Body of a small indoor tracked robot, 2,000 a year. Origin on the floor under its centre; x right, y forward, z up, in mm.

- Left motor: mounting face at x −36, shaft at y −53.35, z 30, boss 7 across. M3 threads at (y, z) (−58.1, 35.5) and (−34.6, 24.5). Body 33 across.
- Left idler: M4 axle, clamped to an outer face at x −38, y 57.35, z 30, adjustable 3 each way.
- Both repeat on the right, turned half round z.
- On top, at z 50, by (x, y): cell holder, M2, (0, −62.6), (0, −23), (24.5, −18.8), (24, −36); posts, M3, (0, 22.6), (0, 32.6); nose brackets, M3, (±28, 63.1); grommets for 12 mm holes, (24, 3), (−24, 14).
- Loads: 8.3 N upward on an idler at x −85; an estimated 170 N rearward on one nose bracket at z 27.
- Room: |x| below 40, |y| below 80, z above 10.

The part has to hold two motors, two axles and everything on top in fixed relation. One sheet does that without joints: 5052-H32, 2 mm thick, laser-cut, bent and anodised. 

The deck is 138 × 76 mm. Four ears, each 44 mm long, fold down to z 20, which covers the lower motor screw at z 24.5. Between the ears the sides are cut away, as nothing mounts there.

The idler load acts 47 mm outside the ear: 8.3 × 47 = 390 N mm. Beside the axle slot and a 3.4 mm hole level with it, 30.2 mm of width remains, with a section modulus of 20.1 mm³, so the stress is 19 MPa against a yield of 193.

The slot is 10.4 × 4.4 mm and lets the M4 axle move 3.2 mm each way. The motor's boss gets a 7.3 mm hole, and M3 screws get 3.4 mm. A wall hit puts 170 × 22 = 3,740 N mm into the deck under one bracket, which is to be tested.

CAD program (CadQuery, mm):

```python
"""Chassis."""

import math
import cadquery as cq

WHEELBASE = 110.7
STAGGER = 4  # each idler stands this much further out than the sprocket across from it
PITCH = 8.25
TEETH = 20
CLEAT_H = 3.6
PIN_RADIUS = PITCH / 2 / math.sin(math.pi / TEETH)
AXLE_Z = PIN_RADIUS + CLEAT_H
SPROCKET_Y = -(WHEELBASE - STAGGER) / 2
IDLER_Y = SPROCKET_Y + WHEELBASE
DECK_Z, DECK_L, CHASSIS_W, SHEET, BEND_R = 50, 138, 76, 2, 2
EAR_H, EAR_R = 30, 8
EAR_L, IDLER_SLOT, BUSH_PLAY = 44, (10.4, 4.4), 0.3  # the slot sets the track's slack
DECK_SLOTS = ((27, -54, 22), (-19, 41, 28), (10, 45, 24), (21, 41, 28))  # x, y, length
DECK_SLOT_W = 3.5
WIRE_HOLES = ((24, 3), (-24, 14))  # for the left and the right motor's leads
GROMMET_HOLE = 12
SPARE_HOLES = ((-26, -62), (-26, -20), (26, 20))  # for accessories
DECK_HALF = CHASSIS_W / 2 - SHEET - BEND_R
SHAFT_OFFSET = 7
BUSH_D = 7
MOTOR_HOLE_R = 13
MOTOR_HOLE_ANGLE = 25
MOTOR_HOLES = [(SHAFT_OFFSET - s * MOTOR_HOLE_R * math.cos(math.radians(MOTOR_HOLE_ANGLE)), s * MOTOR_HOLE_R * math.sin(math.radians(MOTOR_HOLE_ANGLE))) for s in (1, -1)]  # forward and up from the shaft
HOLDER_Y = -42.8
BAY_PITCH = 19.8
HOLDER_SCREWS = ((0, -BAY_PITCH), (0, BAY_PITCH), (24.5, 24), (24, 6.8))
MAIN_Y, SIDE_HOLE_X = -13.4, 28  # y from which the posts are measured; x of the nose brackets' screws, on each side
MAIN_POST, STRIP_POST = 36, 46  # the two posts, forward from MAIN_Y
POSTS = (MAIN_POST, STRIP_POST)
FACE_TOP = (61.8, 96.8)
FACE_LEAN = 30
BRACKET_T = 3
BRACKET_FOOT = 24
M2_CLEAR = 2.4
M3_CLEAR = 3.4
FACE_SLOPE = math.tan(math.radians(FACE_LEAN))
BRACKET_KNEE = FACE_TOP[0] + (FACE_TOP[1] - DECK_Z - BRACKET_T) * FACE_SLOPE  # where its two outer faces meet
DECK_HOLES = [
    (M2_CLEAR, [(x, HOLDER_Y + y) for x, y in HOLDER_SCREWS]),
    (M3_CLEAR, [*[(0, MAIN_Y + y) for y in POSTS], *[(s * SIDE_HOLE_X, BRACKET_KNEE - BRACKET_FOOT) for s in (1, -1)], *SPARE_HOLES]),
    (GROMMET_HOLE, WIRE_HOLES),
]
EAR_HOLES = [(SPROCKET_Y, AXLE_Z, BUSH_D + BUSH_PLAY, BUSH_D + BUSH_PLAY), *[(SPROCKET_Y + y, AXLE_Z + z, M3_CLEAR, M3_CLEAR) for y, z in MOTOR_HOLES], (IDLER_Y, AXLE_Z, *IDLER_SLOT), (IDLER_Y - EAR_L / 2, AXLE_Z, M3_CLEAR, M3_CLEAR)]

ON_BASE = (True, True, False)
base = cq.Workplane("XY", origin=(0, 0, DECK_Z - EAR_H))
inside = base.box(CHASSIS_W - 2 * SHEET, DECK_L, EAR_H - SHEET, centered=ON_BASE).edges("|Y and >Z").fillet(BEND_R)
gaps = base.pushPoints([(s * (DECK_HALF + EAR_H / 2), 0) for s in (1, -1)]).box(EAR_H, DECK_L - 2 * EAR_L, EAR_H, centered=ON_BASE)
chassis = (
    base.box(CHASSIS_W, DECK_L, EAR_H, centered=ON_BASE)
    .edges("|Y and >Z")
    .fillet(BEND_R + SHEET)
    .cut(inside)
    .cut(gaps)
    .edges("|X")
    .edges("<Z")
    .fillet(EAR_R)
)

for side in (1, -1):
    for y, z, length, width in EAR_HOLES:
        hole = cq.Workplane("YZ", origin=(-side * CHASSIS_W / 2, 0, 0)).center(side * y, z)
        hole = hole.slot2D(length, width) if length > width else hole.circle(width / 2)
        chassis = chassis.cut(hole.extrude(side * SHEET))

deck = cq.Workplane("XY", origin=(0, 0, DECK_Z))
for d, places in DECK_HOLES:
    chassis = chassis.cut(deck.pushPoints(places).circle(d / 2).extrude(-SHEET))
for x, y, length in DECK_SLOTS:
    chassis = chassis.cut(deck.pushPoints([(x, y)]).slot2D(length, DECK_SLOT_W, 90).extrude(-SHEET))

result = chassis
```
